Each winglet of our drone ends in a cap that houses a light and a phone-network aerial. One design has to fit both the left and the right tip; that makes 40 a year.

The winglet's top is about 108 mm long and 9 mm thick. A tongue stands on it, 22 mm long, 9 mm high and 4.6 mm thick, centred 54 mm behind the front corner, with a 1.7 mm pilot hole across it 5 mm up. The leads come up through a 5 mm hole 35 mm behind the same corner.

Inside go a light board of 14 x 10 x 0.8 mm, to be seen from both sides, and a film aerial of 24 x 13 x 0.4 mm, which metal would screen. Both sit behind flush 1 mm panes. The cap flies at 74 km/h in sun and showers and must come off for repairs.

The aerial rules out metal, and 40 a year rules out a mould. PA12 powder printing suits both and forms the inner cable ways.

The cap is 10 mm thick, 110 mm long at the base and 74 mm at the top, 41 mm high, with its outer edges rounded to 4 mm. It is symmetric through its thickness, with pane recesses and a counterbored screw hole on both faces, so the same piece serves either tip.

Each side has two openings with a 1 mm ledge, on which the panes lie flush. Behind the larger one a 1.2 mm web in the middle carries the film aerial. A narrow bar crosses the other and holds the light board, leaving light free to pass on both sides. A 5.5 mm way leads up from the base, and a cross channel takes the aerial's lead. The socket is 0.3 mm wider than the tongue is thick, and one screw holds the cap.

The part in CadQuery (millimetres):

```python
"""Tip cap. The same on both winglets: z runs up the winglet, y through it, x forward.

The front corner of the winglet's top is at x = -355, z = 0; the cap starts 1 mm ahead of it.
"""

import math
import cadquery as cq

RIB = 1.2
CAP = [(-354, 0), (-413, 41), (-487, 41), (-464, 0)]  # outline: x, and height along the winglet
CAP_T = 10
CAP_R = 4
WINDOW = [(-378, 11), (-406, 30.5), (-432, 30.5), (-404, 11)]
PANEL = [(-415, 11), (-439, 30.5), (-473, 30.5), (-462, 11)]
PANE_T = 1
CAP_SCREW = (-409, 5)
CAP_TONGUE = (22, 9, 4.6)
CAP_WIRE_X = -390
FILM_AT = (-448, 19.5)
BOND = 0.3  # play across the tongue's thickness in its socket
LOW = (True, True, False)
FAR = 600  # beyond any section


def mix(a, b, t):
    return tuple(p + (q - p) * t for p, q in zip(a, b))


def rounded(points, radius, depth, grow=0):
    """A polygon with round corners, grown or shrunk, reaching depth to both sides of y = 0."""
    shape = cq.Workplane("XZ").polyline(points).close()
    if grow:
        shape = shape.offset2D(grow, "intersection")
    return shape.extrude(depth, both=True).edges("|Y").fillet(radius + grow)


LIGHT_SLANT = math.degrees(math.atan2(WINDOW[0][1] - WINDOW[1][1], WINDOW[0][0] - WINDOW[1][0]))

cap = (
    cq.Workplane("XZ")
    .polyline([mix(CAP[1], CAP[0], 1.3), CAP[1], CAP[2], mix(CAP[2], CAP[3], 1.3)])
    .close()
    .extrude(CAP_T / 2, both=True)
    .edges("|Y")
    .edges(">Z")
    .fillet(CAP_R + 0.5)
    .faces("|Y")
    .edges("not <Z")
    .fillet(CAP_R)
    .intersect(cq.Workplane("XY").box(2 * FAR, 2 * FAR, FAR, centered=LOW))
)

for opening in (WINDOW, PANEL):
    pane = rounded(opening, 1.5, PANE_T)
    for y in (-CAP_T / 2, CAP_T / 2):
        cap = cap.cut(pane.translate((0, y, 0)))
    cap = cap.cut(rounded(opening, 1.5, CAP_T, -1))

# a web for the film aerial and a bar for the light board
light_x, light_z = mix(WINDOW[0], WINDOW[2], 0.5)
bar = (
    cq.Workplane("XZ")
    .transformed(offset=(light_x, light_z, 0), rotate=(0, 0, LIGHT_SLANT))
    .rect(6, 18)
    .extrude(RIB / 2, both=True)
)
cap = cap.union(rounded(PANEL, 1.5, RIB / 2)).union(bar)

# cable ways
cap = cap.cut(cq.Workplane("XY", origin=(CAP_WIRE_X, 0, 0)).circle(5.5 / 2).extrude(WINDOW[0][1] + 2))
cap = cap.cut(
    cq.Workplane("XY", origin=(PANEL[1][0], 0, FILM_AT[1] - 3)).box(
        WINDOW[3][0] - 6 - PANEL[1][0], 5.6, 3, centered=(False, True, True)
    )
)

cap = cap.cut(
    cq.Workplane("XY", origin=(CAP_SCREW[0], 0, 0)).box(
        CAP_TONGUE[0] + 0.5, CAP_TONGUE[2] + BOND, CAP_TONGUE[1] + 0.5, centered=LOW
    )
)
for side in (1, -1):
    face = cq.Plane((CAP_SCREW[0], side * CAP_T / 2, CAP_SCREW[1]), (1, 0, 0), (0, side, 0))
    cap = (
        cap.copyWorkplane(cq.Workplane(face))
        .pushPoints([(0, 0)])
        .cboreHole(2.4, 4.8, 1.5, CAP_T / 2)
    )

result = cap
```
